- Left main member of a lifting platform that carries people over a vegetable bed.
- Datum: x from the machine's middle, y forward from the rear leg's axis, z up from the level run's axis.
- Rear: guides clasp an upright leg at x 478, between z 150 and 595. Pins of 8 mm cross the leg at z 189 and 556 to keep the guides' bushes in.
- Seat shoes slide along it at x 478, from y 365 to 615.
- A 30 x 60 mm bar is welded under it back from y 1235.
- Front: it meets a toolbar plate at x 440, y 1975, which brings 260 N m of pitching moment.
- A trailing wheel sweeps a 332 mm circle about x 800, y 1635, and can shift 35 mm inward.
- A tray grid is screwed on (M6) at x 380, y 1631.
- Outdoors; 40 a year.

Leg, run and nose are one bent tube, so the heavily loaded corner has no joint across it. Straight on at x 478, a 42.4 mm tube would stand 31 mm inside the wheel's circle. It therefore draws in to x 380 between y 1475 and 1710 and comes out again to x 440 for the toolbar. The closest point is then 58 mm from the circle, which covers the wheel's 35 mm shift.

Ahead of the welded bar the tube works alone: 260 N m on 3590 mm³ is 72 MPa in a 3.2 mm wall of S355. The grid's hole takes 6.6 mm out of the top and bottom walls, where this bending is worst: 2830 mm³ are left there, which makes 92 MPa, and the peak at the hole's edge is about three times the undrilled tube's 72 MPa, or 216 MPa. That is still below the steel's yield of 355 MPa. All bends have a 110 mm radius, so one bending tool makes them. The drilling is an upright 6.6 mm hole for the grid and two 8 mm cross holes in the leg for the keeper pins.

The part in CadQuery (millimetres):

```python
"""Left long tube, as seen from the front, where x is negative.

Here y points backward from an origin 165 behind the leg's axis, so the brief's y is -165 - y; z is the same.
"""

import cadquery as cq

TUBE = 42.4
TUBE_WALL = 3.2
TUBE_BEND = 110
LONG_X, NOSE_X, LEG_Y, LEG_HEIGHT = 478, 440, -165, 595
WAIST_X, WAIST_IN_Y, WAIST_OUT_Y = 380, (-1440, -1640), (-1875, -2000)  # the waist clears a swung caster with the axle rocked to its stop
TOOLBAR = (40, 80)
FRONT_BAR_Y = -2170
END_PLATE = (116, 76, 10)
NOSE_Y = FRONT_BAR_Y + TOOLBAR[0] / 2 + END_PLATE[2]
GUIDE_LENGTH = 32
GUIDE_Z = (150, 595)
GUIDE_SEATS = (GUIDE_Z[0] + GUIDE_LENGTH, GUIDE_Z[1] - GUIDE_LENGTH)
KEEPER = (8, 70)
KEEPER_Z = (GUIDE_SEATS[0] + 7, GUIDE_SEATS[1] - 7)
MESH_BACK = -1552
MESH_WIRE_Y = [MESH_BACK - 10 - k * 52 for k in range(10)]
MESH_TAB_Y = sum(MESH_WIRE_Y[4:6]) / 2


def route(corners, radius):
    return cq.Wire.makePolygon([cq.Vector(*c) for c in corners]).fillet(radius)


def long_tube_path(side):
    plan = zip((LONG_X, LONG_X, WAIST_X, WAIST_X, NOSE_X, NOSE_X), (LEG_Y, *WAIST_IN_Y, *WAIST_OUT_Y, NOSE_Y))
    corners = [(LONG_X, LEG_Y, LEG_HEIGHT), *[(x, y, 0) for x, y in plan]]
    return route([(side * x, y, z) for x, y, z in corners], TUBE_BEND)


side = -1

tube = (
    cq.Workplane("XY", origin=(side * LONG_X, LEG_Y, LEG_HEIGHT))
    .circle(TUBE / 2)
    .circle(TUBE / 2 - TUBE_WALL)
    .sweep(long_tube_path(side))
)

mesh_hole = (
    cq.Workplane("XY", origin=(side * WAIST_X, MESH_TAB_Y, 0))
    .circle(6.6 / 2)
    .extrude(TUBE, both=True)
)
keeper_holes = (
    cq.Workplane("YZ", origin=(side * LONG_X, 0, 0))
    .pushPoints([(LEG_Y, z) for z in KEEPER_Z])
    .circle(KEEPER[0] / 2)
    .extrude(TUBE, both=True)
)

result = tube.cut(mesh_hole).cut(keeper_holes)
```
